Inside a robot's aluminium wrist, a hollow mitre gear needs its bearing held true and its mesh adjustable. All distances run from the gears' apex along the shaft. The gear's back lies at 21.4 mm; its 28 mm hub ends in a shoulder at 30 mm, and a 25 mm journal follows to 37 mm for a 6805 bearing (25 × 37 × 7). A 28 × 37 × 4 lip seal must run on the hub, with oil on the apex side. The wrist offers a 48 mm bore from 23 to 34 mm, then a face with four M4 threads on a 57 mm circle in a 67 mm counterbore. A shim of 0.3 to 0.7 mm on that face sets the mesh. A reducer begins at 43 mm. The gears push away from the apex with about 60 N. The piece must come out again for service. 1,500 a year.

The bearing has to sit concentric with the bore, so one turned sleeve carries both fits. It is 7075-T6, which expands with the aluminium wrist round it.

A 47.98 mm body slides into the bore, and a 66 mm flange, 4 mm thick, rests on the shim at 34.5 mm. The flange ends at 38.5 mm. With 4 mm screw heads on it, at least 0.3 mm remains before the reducer, even on the thickest shim.

Inside, one bore of 36.98 mm takes both seal and bearing, which share the same outside diameter. It ends in a 1.5 mm lip at 37 mm. The gear's thrust pushes the outer ring against that lip, so no circlip is needed. The seal goes in from the apex side, in front of the bearing, and keeps the oil out of it.

An O-ring groove 1.25 mm deep at 29 mm seals the body in its bore. Two M4 threads through the flange, between the screw holes, let a fitter jack the sleeve out.

The model, in CadQuery:

```python
"""Shaft carrier."""

import cadquery as cq

TIGHT = 0.02
SEAT = 0.01
LEAD = 0.5  # lead-in chamfer
CLEAR = {4: 4.5}
BEARINGS = {"6805": (25, 37, 7)}  # sealed, clearance C3
THIN_CORD = 1.5
GROOVES = {THIN_CORD: (1.25, 2)}  # depth and width

body, flange = 48, 66
start, seat_z, end = 24, 34.5, 38.5
groove = 29
screw_circle = 57
FIRST_BEARING = 30


def sleeve_outline():
    """Half the section as (r, z), with z from the gears' apex. The carrier's lip takes the hollow gear's thrust."""
    _, outside, width = BEARINGS["6805"]
    r, rim = (body - 2 * SEAT) / 2, flange / 2
    seat, lip = (outside - TIGHT) / 2, FIRST_BEARING + width
    return [
        (seat + LEAD, start),
        (r - 0.6, start),
        (r, start + 1.5),
        (r, seat_z),
        (rim, seat_z),
        (rim, end - LEAD),
        (rim - LEAD, end),
        (seat - 1.2, end),
        (seat - 1.2, lip),
        (seat, lip),
        (seat, start + LEAD),
    ]


def o_ring_groove(spigot, z, cord):
    depth, width = GROOVES[cord]
    return (
        cq.Workplane("XY", origin=(0, 0, z - width / 2))
        .circle(spigot / 2 + 1)
        .circle(spigot / 2 - depth)
        .extrude(width)
    )


piece = (
    cq.Workplane("XZ")
    .polyline(sleeve_outline())
    .close()
    .revolve(360, (0, 0), (0, 1))
    .cut(o_ring_groove(body, groove, THIN_CORD))
)

# screws, then pulls
piece = (
    piece.faces(">Z")
    .workplane(origin=(0, 0, end))
    .polarArray(screw_circle / 2, 45, 360, 4)
    .hole(CLEAR[4])
    .faces(">Z")
    .workplane(origin=(0, 0, end))
    .polarArray(screw_circle / 2, 0, 360, 2)
    .hole(4)
)

result = piece
```
